Please design the jet that blows warm nitrogen onto spinning wafers. Eight sit in a row in each of two drying bowls, so we need 2,400 a year.

Each is fitted from inside the bowl, through a 10.4 mm hole in its wall (145 mm inside radius), into a manifold outside. Measured outward from the wall's inside face, the manifold's M10 x 1 thread runs from 4.7 to 14.7 mm. The jet also pulls the manifold against its gasket, with about 150 N.

Eight together should pass about 135 l/min at 2.25 bar; the supply may reach 2.4 bar. The gas comes at up to 90 °C, and deionised water splashes the inner end. The rotor turns 30 mm from the wall.

At 2,400 a year a small mould pays, and PVDF stands the warm gas and does not foul the water. The nozzle is moulded lying down: the two halves form the M10 thread without unscrewing, and a slide at each end forms the bores.

The 0.9 mm orifice sets the flow. I expect 135 / 8 = 17 l/min from it, to be tested. Behind it the bore is 5.5 mm, with 37 times the area, so nearly all the pressure drops at the orifice. That bore also keeps the walls thin for moulding, and widens to 5.9 mm at the rear so that the slide draws.

The 14 mm head spans the 10.4 mm hole. Under it the neck is 8.8 mm across, and the gasket's pull gives 150 N / 37 mm² = 4 MPa there; a 0.6 mm fillet eases the corner. The shank ends 14 mm from the head, inside the manifold's thread. Two 1.6 mm holes in the face take a pin spanner.

CAD program (CadQuery, mm):

```python
"""Gas nozzle."""

import math
import cadquery as cq

NOZZLE_HEAD = 14
NOZZLE_THROAT = -2.5
GAS_NOZZLE_BORE = 0.9
NOZZLE_THREAD = 10
SWIRL_SEAT = 5.5
SWIRL_CHAMBER = 2.8
SWIRL_H = 3


def turned(profile):
    """Revolves a closed profile of (radius, z) about z."""
    return cq.Workplane("XZ").polyline(profile).close().revolve(360, (0, 0, 0), (0, 1, 0))


orifice = GAS_NOZZLE_BORE

head, crest, seat, bore = NOZZLE_HEAD / 2, NOZZLE_THREAD / 2, SWIRL_SEAT / 2, orifice / 2
neck = crest - 0.6

part = turned([(bore + 1, -3.5), (head - 1, -3.5), (head, -2.5), (head, 0), (neck, 0), (neck, 2), (crest, 2), (crest, 13.4), (neck, 14),
               (seat + 0.2, 14), (seat, SWIRL_H), (seat, 0), (SWIRL_CHAMBER / 2, 0), (bore, -1.5), (bore, NOZZLE_THROAT)])
part = (
    part.edges("%CIRCLE")
    .filter(lambda edge: math.isclose(edge.radius(), neck, abs_tol=1e-6))
    .edges("<Z")
    .fillet(0.6)
)

holes = (
    cq.Workplane("XY", origin=(0, 0, -3.5))
    .pushPoints([(-4.5, 0), (4.5, 0)])
    .circle(1.6 / 2)
    .extrude(2)
)

result = part.cut(holes)
```
